Where the lead enters a wind sensor's sealed head, something must keep water out and take the pull off the soldered cores.

- Lead: round PVC jacket, 5 mm.
- Wall: upright, 4.3 mm thick, with a hole of 7.6 mm. Its inner face is flat over a 12 mm circle round the hole.
- Outside, a tube of 10.3 mm bore starts 1.5 mm from the wall, and the lead turns down into it by 20 degrees.
- Inside, 10 mm is free behind the wall.
- The lead is threaded from outside; the part can only be put on from inside, before the board goes in.
- A 30 N tug on the lead, outward, must not reach the cores.
- IP66, salt water, -35 to +65 °C.
- Quantity: 3,000 a year.

A tug pulls outward, so the stop belongs inside: a flange 11 mm across and 1.5 mm thick, which the pull presses against the flat wall.

EPDM stands salt, weather and cold, and is soft enough to seal on both surfaces. The shank is 7.8 mm in the 7.6 mm hole, and the bore is 4.8 mm on the 5 mm lead. It is moulded in one piece.

Drawing the lead back pulls the shank through the wall. A tapered bead, 8.6 mm across, leads it in and springs out beyond the far face; it still fits inside the tube's bore. The shank is 4.4 mm long for the 4.3 mm wall.

Rubber alone would let the lead slip. Behind the flange, a sleeve 7 mm across and 4.5 mm long gives room for a 2.5 mm cable tie, which squeezes it on to the jacket. Whether that holds 30 N has to be tested.

The model, in FreeCAD:

```python
"""Cable bush. Its tapered bead leads it into the hole, and springs out beyond the wall."""

import FreeCAD as App
import Part
from FreeCAD import Vector

BUSH_L = 4.3
BUSH_D, BEAD_D, FLANGE_D, FLANGE_T = 7.8, 8.6, 11, 1.5  # the flange lies inside, so that a pull on the lead seats it
SLEEVE_D = 7
SLEEVE_L = 4.5
LEAD_D = 5

bore, shank, bead, neck = LEAD_D / 2 - 0.1, BUSH_D / 2, BEAD_D / 2, BUSH_L + 0.1
sleeve, tail = SLEEVE_D / 2, -FLANGE_T - SLEEVE_L

points = [Vector(r, 0, z) for r, z in [
    (bore, tail), (sleeve, tail), (sleeve, -FLANGE_T), (FLANGE_D / 2, -FLANGE_T), (FLANGE_D / 2, 0), (shank, 0), (shank, neck),
    (bead, neck), (bead, neck + 0.4), (bore + 0.9, neck + 2.2), (bore + 0.4, neck + 2.2), (bore, neck + 1),
]]
profile = Part.Face(Part.makePolygon(points + [points[0]]))
result = profile.revolve(Vector(0, 0, 0), Vector(0, 0, 1), 360)
Part.show(result)
```
